On top of a small robot's left frame rail, just ahead of the rear post, a fleet number label of 40 x 15 mm needs a flat place, where the rail has only an open slot. The rail is 20 mm wide; its slot runs along the middle, 5.2 mm wide at the mouth, behind lips 1.8 mm thick. The post's face closes the rail's end, and a steel tab of their joint stands in the slot's mouth for the last 3 mm before the post, 0.5 mm below the rail's top. Nothing loads the part except a hand brushing over it, the rail must not be drilled, and ten are made a year.

A strip 45 mm long, 19.4 mm wide and 1.5 mm thick bridges the slot. Its width stays 0.3 mm inside the rail on each side, so a sintered edge never stands out. The top edges have a 0.4 mm chamfer against catching sleeves, which leaves 44.2 x 18.6 mm flat for the label.

Underneath, a tongue 4.8 mm wide drops into the 5.2 mm slot and keeps the strip straight. It is 1.5 mm deep, less than the 1.8 mm lips, and stops 4 mm short of each end, so it clears the joint's tab by 1 mm even with the strip against the post. Glue holds the strip down, since a hand's touch doesn't justify a nut and screw.

PA12 powder printing makes strip and tongue in one piece, without a tool.

The model, in CadQuery:

```python
"""Rail cover."""

import cadquery as cq

PRINT_PLAY = 0.3  # the strip stays this far inside the rail on each side
PROFILE = 20
SLOT_W = 5.2
TONGUE_W, TONGUE_H = SLOT_W - 0.4, 1.5  # locates a piece in a slot
RAIL_COVER_L = 45
SLOT_COVER_T = 1.5

length = RAIL_COVER_L

cover = (
    cq.Workplane("XY")
    .box(length, PROFILE - 2 * PRINT_PLAY, SLOT_COVER_T, centered=(True, True, False))
    .faces(">Z")
    .edges()
    .chamfer(0.4)
)
tongue = cq.Workplane("XY").rect(length - 2 * 4, TONGUE_W).extrude(-TONGUE_H)

result = cover.union(tongue)
```
